- A frame that closes a small tray round a toy's solar panel and hides the gap between them. The panel is stuck down and needs no clamping.
- Datum: the tray's tilt axis (x = 0), the tray's centre line (y = 0), z up; mm.
- Tray inside its rim: about x = -38.5 to -0.6, y = ±21.2, with bowed ends and a corner cut away ahead of x = -5.8, beyond y = 6.2.
- Panel: 26.4 x 35, centred at x = -22.6. It stands up through the frame to z = 4.4.
- Tray sockets for 2 mm pegs: x = -28 and -14, y = ±19.5, mouths at z = 1.3, 2.1 deep. Three crush ribs in each grip the peg by 0.05.
- Tray floor openings, 3.2 wide, from x = -9.65 to -8.0, at y = -12 and 10. Each has a catching edge at x = -8.0 that faces backwards, with its underside at z = -3.6.
- Snapped on by a child, then used indoors, often on a sunny windowsill.
- Yearly need: 100,000.

Since the panel is already stuck, the frame carries nothing and can be thin: an ABS plate of 1.2 mm. It keeps 0.1 mm from the tray's rim and from the panel all round.

Four pegs, 2 mm thick and 1.8 mm long, place it. They sit in the strip beside the panel, which is only 3.5 mm wide. The ribs in their sockets grip them, and that keeps the rear down.

What holds the front are two hooks, where there is room between panel and edge. Their catches lie 5 mm below the plate, under the tray's edges with 0.1 mm to spare. At 1 mm thick and bent by 0.35 mm they strain by about 2 %, which suits a piece that is seldom taken off.

A barb under a closed plate would need a slide in the mould. I therefore leave a slot of 1 x 3.2 mm above each one, and the upper mould half reaches through it to form the catch.

CAD program (CadQuery, mm):

```python
"""Bezel. Origin under its plate, above the tilt axis."""

import cadquery as cq

THIN_WALL = 1.2
SEAM = 0.1  # gap between neighbouring shells
LEAD_IN = 0.3
BARB_L = 1.2
BARB_LAND = 0.3
LINE_W = 1
TRAY_REAR_X, TRAY_NOSE_X, TRAY_HALF, TRAY_Z = -39.7, 0.6, 22.4, (-2, 2.2)
TRAY_BOWS = (2, 4.6)
TRAY_CORNER = 4
NOTCH_X, NOTCH_Y = -4.6, 7.4
PANEL = (26.4, 35, 3)
PANEL_X = -22.6
BEZEL_Z = 2.5
BEZEL_PEGS, BEZEL_PEG_D, BEZEL_PEG_L = [(-28, -19.5), (-28, 19.5), (-14, -19.5), (-14, 19.5)], 2, 1.8
BEZEL_SLOTS, BEZEL_SLOT = [(-7.6, -12), (-7.6, 10)], (1, 3.2)
BEZEL_LINE_Y, BEZEL_LINE_DEEP = 3.6, 0.25
BEZEL_HOOK_W, BEZEL_HOOK_T, BEZEL_HOOK_BARB, BEZEL_SKIRT = 2.8, 1, 0.45, 1.6  # a hook under each slot catches on a skirt under the tray
BEZEL_CATCH = TRAY_Z[0] - BEZEL_SKIRT - SEAM - BEZEL_Z + THIN_WALL


def tray_plate(less, thickness):
    """A plate of the tray's outline, drawn in by less: bowed front and rear, with one front corner cut away."""
    front, rear = TRAY_NOSE_X - TRAY_BOWS[1], TRAY_REAR_X + TRAY_BOWS[0]
    return (
        cq.Workplane("XY")
        .moveTo(front, -TRAY_HALF)
        .threePointArc((TRAY_NOSE_X, 0), (front, TRAY_HALF))
        .lineTo(rear, TRAY_HALF)
        .threePointArc((TRAY_REAR_X, 0), (rear, -TRAY_HALF))
        .close()
        .offset2D(-less)
        .extrude(thickness)
        .edges("|Z")
        .edges("<X or <Y")
        .fillet(TRAY_CORNER - less)
        .moveTo(NOTCH_X - less, NOTCH_Y - less)
        .rect(TRAY_HALF, TRAY_HALF, centered=False)
        .cutBlind(thickness)
    )


catch, lean = BEZEL_CATCH, SEAM / 2
arm = [
    (-BEZEL_HOOK_T - lean, 0),
    (0, 0),
    (lean, catch),
    (BEZEL_HOOK_BARB, catch),
    (BEZEL_HOOK_BARB, catch - BARB_LAND),
    (0, catch - BARB_L),
    (lean - BEZEL_HOOK_T, catch - BARB_L),
]

bezel = (
    tray_plate(THIN_WALL + SEAM, THIN_WALL)
    .copyWorkplane(cq.Workplane("XY"))
    .moveTo(PANEL_X, 0)
    .rect(PANEL[0] + 2 * SEAM, PANEL[1] + 2 * SEAM)
    .cutBlind(THIN_WALL)
    .pushPoints(BEZEL_SLOTS)
    .rect(*BEZEL_SLOT)
    .cutBlind(THIN_WALL)
    .copyWorkplane(cq.Workplane("XY", origin=(0, 0, THIN_WALL)))
    .pushPoints([((PANEL_X + TRAY_NOSE_X) / 2, y) for y in (BEZEL_LINE_Y, -BEZEL_LINE_Y)])
    .rect(TRAY_NOSE_X - PANEL_X, LINE_W)
    .cutBlind(-BEZEL_LINE_DEEP)
)

for x, y in BEZEL_SLOTS:
    hook = (
        cq.Workplane("XZ", origin=(x - BEZEL_SLOT[0] / 2, y, 0))
        .polyline(arm)
        .close()
        .extrude(BEZEL_HOOK_W / 2, both=True)
    )
    bezel = bezel.union(hook)

pegs = (
    cq.Workplane("XY")
    .pushPoints(BEZEL_PEGS)
    .circle(BEZEL_PEG_D / 2)
    .extrude(-BEZEL_PEG_L)
    .faces("<Z")
    .edges()
    .chamfer(LEAD_IN)
)

result = bezel.union(pegs)
```
